A robot's rear axle beam rocks about a central pin. When a wheel hits something, the beam must not wrench that pin fore and aft. One of these parts on each side wall steadies the beam's end. Datum: the axle's centre at the wall's inner face.

- Beam: aluminium, 30 mm square, ending 4 mm short of the wall. Its end moves 21 mm up and down and must slide freely, without grease.
- Wall: 2 mm steel, with 6.6 mm holes 28 mm before and behind the axle, 22 mm below and 25 mm above it. M6 screws come from outside.
- The floor is 39 mm below the axle. Another part begins 18 mm in from the wall.
- The beam is already in place; this part comes in from above.
- Load: 820 N fore or aft, now and then.
- 400 a year.

Coming down over a beam that is already there means a fork, open at the bottom. It slides dry against aluminium, so it is acetal, routed from 15 mm plate.

The slot is 30.6 mm wide, 0.3 mm of play on each side of the beam. Its top is 43 mm above the axle, and its corner radii begin at 39 mm. The beam's upper edge rises to 35.8 mm and the wall's holes let the fork sit 0.3 mm low; that leaves 2.9 mm, so the fork never stops the rocking. With the top at 40 mm the radii would begin at 36 mm, and in a low fork a beam pressed against one leg would just touch the radius there. The 7 mm of plate left over the slot only joins the legs. The legs reach 36 mm down and still cover the beam at its lowest, 3 mm above the floor.

The beam's end overlaps the fork by 11 mm. Over 11 x 30 mm, 820 N is 2.5 MPa, light for acetal. Each leg is 25.7 mm wide and held by two screws, one above and one below the axle, so it is not a free finger. The M6 threads are tapped straight into the plate. All corners have a 4 mm radius.

The part in FreeCAD (millimetres):

```python
"""Rocker guide. Its back lies on z = 0, against the side wall; y is up from the axle."""

import FreeCAD as App
import Part
from FreeCAD import Vector

SIDES = (1, -1)  # before and behind the axle
BEAM = 30
GUIDE_T, GUIDE_W, GUIDE_PLAY = 15, 82, 0.6  # forks on the side walls, which hold the beam's ends fore and aft
GUIDE_SPAN, GUIDE_SLOT = (-36, 50), 43  # from the axle's height; the slot's corner radii too stay above the beam
GUIDE_SCREWS = [(s * 28, z) for s in SIDES for z in (-22, 25)]

low, high = GUIDE_SPAN
slot_w = BEAM + GUIDE_PLAY
guide = Part.makeBox(GUIDE_W, high - low, GUIDE_T, Vector(-GUIDE_W / 2, low, 0))
guide = guide.cut(Part.makeBox(slot_w, high - low, GUIDE_T, Vector(-slot_w / 2, GUIDE_SLOT - (high - low), 0)))
guide = guide.makeFillet(4, [e for e in guide.Edges if e.BoundBox.ZLength > GUIDE_T / 2])
for x, y in GUIDE_SCREWS:
    guide = guide.cut(Part.makeCylinder(6 / 2, GUIDE_T, Vector(x, y, 0)))

result = guide
Part.show(result)
```
